Needed: a fixed seat that keeps a hinge pin from sliding out or turning. It belongs to the ears at each end of a platform's lift cylinder.

1. The pin has a diameter of 34.94 mm and passes through a 15 mm steel ear with a 35 mm bore. The seat goes on the ear's outer face, in line with that bore.
2. The pin ends 30 mm beyond the ear. It has a 10 mm cross hole 12 mm from its tip.
3. A standard spring pin, 10 × 50 mm, locks the two together. It should not stick out.
4. Friction in the cylinder's eye can try to turn the pin with up to 225 N m.
5. Quantity: 50 a year. It works outdoors.

The spring pin sets the outside size. At 49.8 mm across, the collar ends level with a 50 mm spring pin, to 0.1 mm a side. With a 35 mm bore that leaves a 7.4 mm wall.

It is turned from S355 tube, which welds to the ear without preheating. Welding pulls a bore out of line, so ear and collar are bored together to 35 mm afterwards. A collar welded on with the full 35 mm would leave nothing to cut, so this one is turned with a 33 mm bore, which leaves 1 mm a side. The ears need the same: their designer is asked for 33 mm in both ears of a pair, which are then bored in one pass with the collar. The length is 30 mm, flush with the pin's tip. The cross hole sits 12 mm from the outer end, which leaves 13 mm of solid metal between hole and ear for the weld.

At 225 N m the spring pin presses on each wall with about 5.3 kN. On 10 × 7.4 mm that is 72 MPa. Both ends have 1 mm chamfers inside and out, which help the pin in. The inner ones are turned 2 mm deep, since boring to 35 mm takes 1 mm of them.

The model, in CadQuery:

```python
"""Pin collar. Its outer end, level with the pin's tip, is at z = 0; the ear's outer face is at z = 30."""

import cadquery as cq

LEAD_IN = 1
PIN_D = 35
WELD_BORE = 33  # until ear and collar, once welded, are bored together to PIN_D
BOSS_D = 49.8
LOCK_PIN = (10, 50)
LOCK_IN = 12
COLLAR_L = 30

bore = WELD_BORE
length = COLLAR_L

c, r = LEAD_IN, BOSS_D / 2
inner_c = c + (PIN_D - bore) / 2  # boring to PIN_D leaves LEAD_IN of it

collar = (
    cq.Workplane("XZ")
    .polyline([
        (bore / 2 + inner_c, 0),
        (r - c, 0),
        (r, c),
        (r, length - c),
        (r - c, length),
        (bore / 2 + inner_c, length),
        (bore / 2, length - inner_c),
        (bore / 2, inner_c),
    ])
    .close()
    .revolve(360, (0, 0, 0), (0, 1, 0))
)

lock_hole = (
    cq.Workplane("YZ", origin=(0, 0, LOCK_IN))
    .circle(LOCK_PIN[0] / 2)
    .extrude(BOSS_D, both=True)
)

result = collar.cut(lock_hole)
```
